We need the inner core sheet of a twelve-slot, eight-pole servo motor that turns at 4000 rpm. 136 sheets make a stack 47.6 long, so 2.72 million a year. All sizes are from the axis.

The rotor inside is 31.0 across and wants a gap of 0.5 all round. Twelve finished coils are slid on from outside, one to a tooth. Each has an opening 4.8 wide, lined with 0.2 paper on both sides, and fills the radius from 17.4 to 23.95, with 0.2 paper under it. Afterwards a yoke ring is pushed over along the axis. It has twelve notches 4.42 wide with floors at radius 24.985, and must grip the teeth. The bore has to stay round without help from the yoke.

At 4000 rpm and four pole pairs the field alternates at 267 Hz, so thin silicon steel is right: M270-35A, 0.35 thick, stamped in a progressive die.

Coils must go on from outside, so the teeth are straight and open outward. They are 4.4 wide, which leaves the paper its 0.2 on each side of the coil's opening. They end at radius 25, 0.015 more than the notch floors, so every tooth presses into the yoke.

Below the coil each tooth widens from radius 17.2 into a shoe. Bridges 0.4 thick join the shoes at the 32 bore. They make one part of twelve teeth and keep the bore round. They also leak some flux, so they are kept thin, over a width of about 0.9. The corners are rounded 0.3.

CAD program (build123d, mm):

```python
"""Stator lamination."""

from build123d import *

SHEET_T = 0.35
STATOR_ID = 32
SLOTS = 12
SLOT_PITCH = 360 / SLOTS
TOOTH_W, BRIDGE_T, BRIDGE_W, SLOT_R = 4.4, 0.4, 1, 0.3
SHOE_BACK = 17.2
TOOTH_END = 25


def spun(x, y, degrees):
    return tuple(Vector(x, y).rotate(Axis.Z, degrees))[:2]


def star_points():
    """Twelve teeth, the first along +X, and the bridges that close the slots at the bore: (x, y)."""
    side = [(TOOTH_END, TOOTH_W / 2), (SHOE_BACK, TOOTH_W / 2), spun(STATOR_ID / 2 + BRIDGE_T, -BRIDGE_W / 2, SLOT_PITCH / 2)]
    tooth = [(x, -y) for x, y in reversed(side)] + side
    return [spun(*p, k * SLOT_PITCH) for k in range(SLOTS) for p in tooth]


with BuildPart() as lamination:
    with BuildSketch() as star:
        Polygon(star_points(), align=None)
        fillet(star.vertices(), SLOT_R)
        Circle(STATOR_ID / 2, mode=Mode.SUBTRACT)
    extrude(amount=SHEET_T)

result = lamination.part
```
